When a slide is fully drawn, this piece stops the inner member; pressed by a finger, it lets the member come off. The stop load is 270 N.

Datum on the inner member: y rearward from its front end, x from the slide's back, z from mid-height. Its web lies at x = 12.8 to 14, with 6.1 mm holes at y = 131 and 143, countersunk to 7.7 mm on the outer face. A ledge covers that face, so nothing may stand out.

A fixed lug, 6 mm wide at z = 0 and up to x = 9.8, travels rearward along the member from its front and must be caught at y = 189. Its front face is sloped, for pushing the member back in. A ball cage passes at x = 6.3, and a screw head starts at y = 201.

The finger comes from the open side, opposite the web, and reaches no farther than y = 176. Keep the press well under 30 N. Make 50,000 a year.

A hook that is pulled straight cannot slip off under load, so the lever is a hoop lying in the line of the pull. Its two arms, each 4.5 × 2 mm, share 270 N over 18 mm², which is 15 MPa. Acetal suits this: it is springy and moulds in one piece.

To let go, the bar must rise 2.4 mm, from x = 7.4 to the lug's top. The arms are 40 mm long from root to bar. Pressed 20 mm from the root, where a finger reaches, they need about 6 N with a modulus of 2,800 MPa. There are 3.4 mm free behind them.

The lug first passes the root, so a channel 7 mm wide runs through it, 0.4 mm higher than the lug. The bar's free end slopes 1.5 mm over 3, to ride up when the member is pushed back in.

Two hollow 6 mm studs are heat staked into the countersinks, and finish flush under the ledge.

CAD program (CadQuery, mm):

```python
"""Release lever."""

import cadquery as cq

WIDTH = 14
INNER_TRAVEL = 175
INNER_T = 1.2
FORK_W = 7
FIT = 0.2
STUD = 6
STUD_HOLE = 6.1
STUD_BORE = 3
LUG_TOP = 9.8
LUG_REAR = 14
LEVER_W, LEVER_T, LEVER_X, LEVER_CATCH, LEVER_RAMP = 16, 2, 7.4, LUG_REAR + INNER_TRAVEL, (1.5, 3)
LEVER_FRONT, LEVER_ROOT, LEVER_TIP = LEVER_CATCH - 64, LEVER_CATCH - 40, LEVER_CATCH + 7
LEVER_STUDS, SINK = (LEVER_FRONT + 6, LEVER_ROOT - 6), 0.8  # their heads lie flush under the ledge


def lever_room():
    """The way of the fixed lug through the release lever, and the hollows beside the two ribs of its root."""

    def block(length, width):
        return (
            cq.Workplane("YZ")
            .moveTo(LEVER_FRONT, 0)
            .rect(length, width, centered=(False, True))
            .extrude(LUG_TOP + 2 * FIT)
        )

    return (
        block(LEVER_ROOT - LEVER_T - LEVER_FRONT, LEVER_W)
        .cut(block(LEVER_ROOT - LEVER_FRONT, FORK_W + 2 * LEVER_T))
        .union(block(LEVER_CATCH - LEVER_FRONT, FORK_W))
    )


staked = True

(rise, run), web, back = LEVER_RAMP, WIDTH - INNER_T, LEVER_X + LEVER_T
lever = (
    cq.Workplane("XY")
    .polyline([
        (LEVER_X, LEVER_FRONT), (web, LEVER_FRONT), (web, LEVER_ROOT), (back, LEVER_ROOT), (back, LEVER_TIP),
        (LEVER_X + rise, LEVER_TIP), (LEVER_X, LEVER_TIP - run),
    ])
    .close()
    .extrude(LEVER_W / 2, both=True)
    .edges(cq.selectors.NearestToPointSelector((back, LEVER_ROOT, 0)))
    .fillet(0.8)
    .cut(lever_room())
)

# hollow studs
studs = cq.Workplane("YZ", origin=(WIDTH, 0, 0)).pushPoints([(y, 0) for y in LEVER_STUDS])
lever = lever.union(studs.circle(STUD / 2).extrude(-INNER_T))
if staked:
    for y in LEVER_STUDS:
        head = cq.Solid.makeCone(
            STUD_HOLE / 2, STUD_HOLE / 2 + SINK, SINK,
            pnt=cq.Vector(WIDTH - SINK, y, 0), dir=cq.Vector(1, 0, 0),
        )
        lever = lever.union(cq.Workplane(obj=head))
else:
    lever = lever.union(studs.circle(STUD / 2).extrude(SINK / 2))
lever = lever.cut(studs.circle(STUD_BORE / 2).extrude(WIDTH / 2, both=True))

result = lever
```
